- Joins a bought wheel to the driven shaft of a field robot.
- Datum: the plane where the shaft's cone measures 26 mm. The cone narrows outward at 1:10 on diameter and ends 27.5 mm out.
- A 6 mm wide key stands in the cone, its top 14.8 mm from the axis.
- An M8 screw in the shaft's end pulls the hub on with 12 kN, through a cap that bears on the hub's outer face.
- Wheel: 5 mm disc with a 60 mm centre hole and four M10 bolts on a 100 mm circle. Its inner face lies 14 mm out.
- Room: 3 mm inboard of the datum, 200 mm diameter inside the rim.
- Torque up to 60 N m, both ways.
- Comes off for service. 40 a year.

Torque should pass by friction, so that reversing never hammers the key. With 12 kN on a 1:10 cone and a friction of 0.12, the seat is pressed with about 70 kN and carries 0.12 × 70,000 × 0.0123 = 103 N m. The peak is 60 N m. The broached 6 mm keyway is a reserve, with 0.3 mm of clearance over the key.

The hub is 29 mm long, 1.5 mm more than the cone. The cap therefore presses on the hub and not on the shaft's end, and the screw can always draw it tighter.

The flange is 122 mm across and 14 mm thick, with four M10 threads right through. Wheel bolts go in and out of these threads, which is why I choose 7075-T6 over a softer alloy. A 59.9 mm spigot centres the wheel, so the bolts only clamp.

Everything round is turned from a sawn slug.

CAD program (CadQuery, mm):

```python
"""Wheel hub."""

import cadquery as cq

LEAD = 0.5  # lead-in chamfer
DISC_Y = 317
BOLT_CIRCLE = 100
SPIGOT_D = 60
HUB_Y, HUB_D, HUB_L = 303, 122, 29
TAPER_D, TAPER = 26, 1 / 10  # the centre screw's 12 kN make this seat pass 100 N m without its key
SHAFT_Y = 215
DRIVE_D = 18
KEY_W = 6
KEY_AT = (14, 102)
KEY_SEATS = (DRIVE_D, TAPER_D - TAPER * (SHAFT_Y + KEY_AT[1] - HUB_Y))


def taper_r(z):
    """Of the hub's seat, so far from the hub's inner face."""
    return (TAPER_D - TAPER * z) / 2


HUB_PROFILE = [(taper_r(0) + LEAD, 0), (HUB_D / 2 - 1, 0), (HUB_D / 2, 1), (HUB_D / 2, DISC_Y - HUB_Y - 1), (HUB_D / 2 - 1, DISC_Y - HUB_Y), (SPIGOT_D / 2 - 0.05, DISC_Y - HUB_Y), (SPIGOT_D / 2 - 0.05, HUB_L - 1),
               (SPIGOT_D / 2 - 1.05, HUB_L), (taper_r(HUB_L), HUB_L), (taper_r(LEAD), LEAD)]
HUB_KEYWAY = KEY_SEATS[1] / 2 + 2.8

keyway = cq.Workplane("XY").box(HUB_KEYWAY, KEY_W, HUB_L, centered=(False, True, False))

result = (
    cq.Workplane("XZ")
    .polyline(HUB_PROFILE)
    .close()
    .revolve(360, (0, 0), (0, 1))
    .cut(keyway)
    .faces("<Z")
    .workplane(origin=(0, 0, 0))
    .polarArray(BOLT_CIRCLE / 2, 0, 360, 4)
    .hole(10)
)
```
